- An anchor for two tension springs beside the hand lever of a circuit breaker.
- It stands square on a steel frame plate, 4 mm thick, with a 5 mm hole. Nothing may project on the plate's far side.
- Hooks, measured from the plate's near face:
  - at 16.5 mm, wire 0.5 mm, under 3 N;
  - at 36.5 mm, wire 1.2 mm, up to 47 N when the lever is pulled.
- Both pull square to the stud and must stay at their places.
- Dry, indoor air.
- Yearly need: 4,000.

The far spring sets the size: 47 N at 36.5 mm from the plate. A stud 6 mm in diameter has a shoulder on the 5 mm hole, and a shank of 5.06 mm is pressed in over the plate's full 4 mm. It ends flush on the far side.

Two grooves, turned down to 4 mm and 0.75 mm wide, keep the hooks at 16.5 and 36.5 mm. The stud ends 2.5 mm past the outer one. The inner groove is the weakest place: 47 N × 20 mm / 6.3 mm³ = 150 MPa. At the plate it is 47 × 36.5 / 12.7 = 135 MPa. Free-cutting steel carries both, and it turns fast. Zinc plating is enough indoors.

One grooving tool cuts both grooves. The price is that the 1.2 mm wire doesn't sink in: it rests on the groove's edges, about 0.13 mm deep, and its own tension must keep it there.

The part in CadQuery (millimetres):

```python
"""Spring stud, along z. The plate's near face lies at z = -46, its far face at z = -42; the hooks lie toward -z."""

import cadquery as cq

TIGHT = 0.03  # interference of a pressed pin
LEVER_Y = -74

FRAME_Y, FRAME_T = 42, 4
FRAME_OUT = FRAME_Y + FRAME_T
RATCHET_Y = (-67.5, -62.5)

CLIPS = {2.3: (6, 0.6), 4: (9, 0.7), 6: (12, 0.7), 7: (14, 0.9), 9: (18.5, 1.1)}  # DIN 6799: groove, outside, thickness


def grooves(size, *middles):
    """Grooves of the size for E-clips; here they hold the springs' hooks."""
    width = CLIPS[size][1] + 0.05
    return (
        cq.Workplane("XY")
        .pushPoints([(0, 0)])
        .circle(size / 2 + 5)
        .circle(size / 2)
        .extrude(width / 2, both=True)
        .val()
        .moved(cq.Location(cq.Vector(0, 0, z)))
        for z in middles
    )


LEVER_SPRING_Y = LEVER_Y - 8.5
START = LEVER_SPRING_Y - 2.5
LEAD = 0.3

stud = (
    cq.Workplane("XY", origin=(0, 0, START))
    .circle(6 / 2)
    .extrude(-FRAME_OUT - START)
    .faces("<Z")
    .edges()
    .chamfer(LEAD)
    .faces(">Z")
    .workplane()
    .circle((5 + 2 * TIGHT) / 2)
    .extrude(FRAME_T)
    .faces(">Z")
    .edges()
    .chamfer(LEAD)
)
for groove in grooves(4, RATCHET_Y[1], LEVER_SPRING_Y):
    stud = stud.cut(cq.Workplane(obj=groove))

result = stud
```
